The shoulder drive of a robot arm needs a housing between its casting, motor and gear. Datum: the casting's shoulder; plus is toward the output.

- Casting: 110 mm bore on the plus side, 95.1 mm on the minus side. Twelve M4 threads on 102 mm, from 15°; a 3 mm dowel hole on the same circle at 0°.
- Gear: its fixed brim lies at +5 mm, bored 61 mm for 4 mm, and is clamped by the same M4 screws. Its grease must stay in.
- Shaft: 25 mm, in a 37 × 7 mm bearing from 0 to +7, then a 32 × 4 mm lip seal from +8.5.
- Stator: stack 84.96 mm across, from −7.5 to −27.5; windings 82 mm across, up to −2.
- Rear bearing plate: fits the stator's bore, against an end face at −37. Three M2.5 screws on 89.75 mm, at 50° and every 120°.

Peak gear torque is 204 Nm. Make 300.

Everything here is round and shares one axis, so I turn it from aluminium bar, which also leads the motor's heat into the casting.

The barrel is 94.5 mm outside and 85 mm inside. Its 4.75 mm wall holds the M2.5 threads and clears the casting. A step to 83 mm stops the stack at −7.5 and leaves room for the windings. The stator is bonded in.

The flange is 5 mm thick and lies between casting and brim. The twelve M4 screws clamp both, so the gear's torque passes by friction: 204 / 0.051 = 4,000 N, or 333 N a screw. A 3 mm dowel, pressed into the flange, clocks it.

On the output side a 60.96 mm pilot centres the gear. Its groove, 58.5 mm at the floor, squeezes a 1.5 mm O-ring by about 17% and keeps the grease in. The bearing seat is 0.025 mm over size for bonding, and the lip seal presses in beyond it.

The model, in build123d:

```python
"""Motor housing 25."""

import math
from dataclasses import dataclass, replace
from build123d import *

EDGE = 0.3  # broken edges of turned pieces
PLAY = 0.04
WIDE_PLAY = 0.12
PRESS = 0.02  # holes that grip a dowel are reamed so much under size
BOND = 0.025
PITCH = {2: 0.4, 2.5: 0.45, 3: 0.5, 4: 0.7, 5: 0.8, 6: 1, 8: 1.25}
CLEAR = {2: 2.4, 2.5: 2.9, 3: 3.4, 4: 4.5, 5: 5.5, 6: 6.6, 8: 9}
UP, DOWN = (0, 0, 1), (0, 0, -1)


@dataclass(frozen=True)
class Bearing:
    name: str
    bore: float
    outside: float
    width: float
    inner_ring: float


@dataclass(frozen=True)
class Brake:
    name: str
    outside: float
    circle: float
    screw: float
    torque: float


@dataclass(frozen=True)
class Series:
    """What two gear sizes share: bearings, seals, encoder and board."""

    name: str
    front: Bearing  # locates the rotor shaft
    rear: Bearing  # floats on the wave spring
    steady: Bearing  # of the wire tube, beside its encoder ring
    flange: float  # thickness of the motor housing's flange
    seal: tuple  # outside, width
    nose_seal: tuple
    tube: tuple  # outside, bore
    cam_seat: float
    clip: tuple  # DIN 471: floor of the groove, thickness, room round its lugs
    tail: float
    rings: tuple  # outside of the motor's and the output's encoder ring
    board: float
    pillar_circle: float
    notch: tuple  # for the motor leads: width, radius of its end's centre


@dataclass(frozen=True)
class Motor:
    """Frameless servo motor."""

    outside: float
    stack: float
    air_gap: float
    bore: float
    barrel: float  # outside of the housing round it
    screw: float
    brake: Brake

    @property
    def lead_radius(self):
        return self.brake.outside / 2 + 3

    @property
    def shift(self):
        """Of all that lies behind the stack, against the shortest motor."""
        return STACK_FRONT - STACK_REAR - self.stack


@dataclass(frozen=True)
class Gear:
    """Hat-type strain wave unit with crossed roller bearing, to the SHG-2SO pattern."""

    size: int
    outside: float
    ring: float  # width of brim and outer ring
    length: float
    fixed_circle: float
    output: float
    output_circle: float
    screws: int  # on the fixed circle
    output_screws: tuple  # how many, in how many equal divisions
    screw: float
    cup: float
    teeth: float  # width of the mesh
    skirt: float  # how far the casting reaches over it
    rated: float  # the lesser of the motor through the gear at 75% and the gear's limit for average torque
    peak: float
    motor: Motor
    series: Series

    @property
    def ring_top(self):
        return self.series.flange + self.ring

    @property
    def relief_top(self):
        return self.ring_top + self.screw + 1.5

    @property
    def face(self):
        return self.series.flange + self.length

    @property
    def web(self):
        return self.face + OUTPUT_FLANGE

    @property
    def cam_top(self):
        return self.face - SPIGOT - 1

    @property
    def collar(self):
        return self.cam_top + self.series.clip[1] + 1.5

    @property
    def nose_seal(self):
        return self.collar + 0.5

    @property
    def nose(self):
        return self.nose_seal + self.series.nose_seal[1]

    @property
    def hub(self):
        return self.series.rear.outside + 6

    @property
    def hub_top(self):
        return self.face + self.series.rear.width + 6.5


OUTPUT_FLANGE = 5
SPIGOT = 1.5
DOWEL = 3
STACK_FRONT = -7.5
STACK_REAR = -20.5
BARREL_END = -30
PLATE_SCREW_ANGLE = 50
B6804, B6805 = Bearing("6804", 20, 32, 7, 23.8), Bearing("6805", 25, 37, 7, 28.8)
B6702 = Bearing("6702", 15, 21, 4, 16.8)
LARGE = Series("large", B6805, B6804, B6702, 5, (32, 4), (26, 4), (16, 13), 22, (20.9, 1.2, 32), 19.5, (44, 30), 78, 71, (9, 31))
M85 = Motor(85, 20, 57, 43, 94.5, 2.5, Brake("shoulder", 65, 59, 2.5, 2))
G25 = Gear(25, 110, 22, 34, 102, 85, 77, 12, (16, 16), 4, 63, 10, 20, 130, 204, M85, LARGE)


@dataclass(frozen=True)
class Holes:
    """Like holes from their mouths into the piece. kind: through, blind, flat, tap, tap through, ream, ream through."""

    mouths: list
    way: tuple
    d: float
    depth: float
    kind: str = "through"
    cone: float = 0
    point: float = 140  # the drill's angle

    @property
    def drill(self):
        return self.d - PITCH[self.d] if "tap" in self.kind else round(self.d - 0.2, 1) if "ream" in self.kind else self.d

    @property
    def drill_depth(self):
        return self.depth + {"tap": 2 * PITCH.get(self.d, 0), "ream": 1}.get(self.kind, 0)

    def at(self, place):
        return replace(self, mouths=[spot(place, *p) for p in self.mouths], way=heading(place, self.way))

    def places(self, sunk=0):
        return [Plane(Vector(p) + Vector(self.way) * sunk, z_dir=-Vector(self.way)).location for p in self.mouths]


def spot(place, x=0, y=0, z=0):
    return tuple(round(v, 9) for v in (place * Pos(x, y, z)).position)


def heading(place, way=UP):
    return tuple(round(v, 11) for v in (place * Pos(*way)).position - place.position)


def polar(radius, angle, z=0):
    return radius * math.cos(math.radians(angle)), radius * math.sin(math.radians(angle)), z


def circle_of(count, across, z, start=0):
    return [polar(across / 2, start + 360 * k / count, z) for k in range(count)]


def half_section(points):
    with BuildSketch(Plane.XZ) as sketch:
        Polygon(*points, align=None)
    return sketch.sketch


def contour(steps, side=1, edge=EDGE):
    """Radius and z along the steps z, diameter, z, diameter ... z of a shaft (side 1) or a bore (side -1), with every edge broken."""
    zs, radii, points = steps[::2], [d / 2 for d in steps[1::2]], []
    for k, r in enumerate(radii):
        for z, way, other in ((zs[k], 1, k - 1), (zs[k + 1], -1, k + 1)):
            drop = side * (r - radii[other]) if 0 <= other < len(radii) else 2 * edge
            c = edge if r and drop >= 2 * edge - 0.01 else 0
            points += [(r - side * c, z), (r, z + way * c)][::way] if c > 0.05 else [(r, z)]
    return points


def stepped(outside, inside=None, edge=EDGE):
    inside = inside or [outside[0], 0, outside[-1]]
    return half_section(contour(outside, 1, edge) + contour(inside, -1, edge)[::-1])


def make_round(outside, inside=None, edge=EDGE):
    with BuildPart() as part:
        revolve(stepped(outside, inside, edge), Axis.Z)
    return part.part


def make_ring(outside, bore, start, end, edge=EDGE):
    return make_round([start, outside, end], [start, bore, end], edge)


def spun(points):
    with BuildPart() as part:
        revolve(half_section(points), Axis.Z)
    return part.part


def drills(*patterns):
    """What drills, taps, reamers and countersinks take away."""
    solids = []
    for holes in patterns:
        r, core, end = holes.d / 2, holes.drill / 2, -holes.drill_depth
        mouth = [(holes.cone / 2, 1), (holes.cone / 2, 0), (r, r - holes.cone / 2)] if holes.cone else [(r, 0)]
        floor = [(0, end)]
        if holes.kind in ("tap", "ream", "blind"):
            floor = [(core, -holes.depth), (core, end)] * (holes.kind != "blind") + [(0, end - core * math.tan(math.radians(90 - holes.point / 2)))]
        tool = spun([(0, mouth[0][1]), *mouth, (r, -holes.depth), *floor])
        solids += [place * tool for place in holes.places()]
    return solids


def fixed_circle(gear, z):
    return circle_of(gear.screws, gear.fixed_circle, z, 180 / gear.screws)


def seat_dowel(gear, z):
    return [polar(gear.fixed_circle / 2, 0, z)]


def plate_circle(motor, z):
    return circle_of(3, (motor.outside + motor.barrel) / 2, z, PLATE_SCREW_ANGLE)


def o_ring_groove(gear):
    """Floor diameter, start and end, for a 1.5 mm cord."""
    return gear.cup - 4.5, gear.series.flange + 1, gear.series.flange + 3


def motor_housing_steps(gear):
    series, motor = gear.series, gear.motor
    seal_at = series.front.width + 1.5
    end = seal_at + series.seal[1]
    outside = [BARREL_END + motor.shift, motor.barrel, 0, gear.outside - WIDE_PLAY, series.flange, gear.cup - 2 - PLAY, series.flange + 4.2, series.front.outside + 4, end]
    inside = [outside[0], motor.outside, STACK_FRONT, motor.outside - 2, 0, series.front.outside + BOND, series.front.width, series.seal[0] - 2, seal_at, series.seal[0], end]
    return outside, inside


def motor_housing_holes(gear):
    return [Holes(fixed_circle(gear, gear.series.flange), DOWN, CLEAR[gear.screw], gear.series.flange),
            Holes(seat_dowel(gear, gear.series.flange), DOWN, DOWEL - PRESS, gear.series.flange, "ream through"),
            Holes(plate_circle(gear.motor, BARREL_END + gear.motor.shift), UP, gear.motor.screw, 6, "tap")]


gear = G25

with BuildPart() as part:
    revolve(stepped(*motor_housing_steps(gear)), Axis.Z)
    add(make_ring(gear.cup, *o_ring_groove(gear), 0), mode=Mode.SUBTRACT)
    add(drills(*motor_housing_holes(gear)), mode=Mode.SUBTRACT)

result = part.part
```
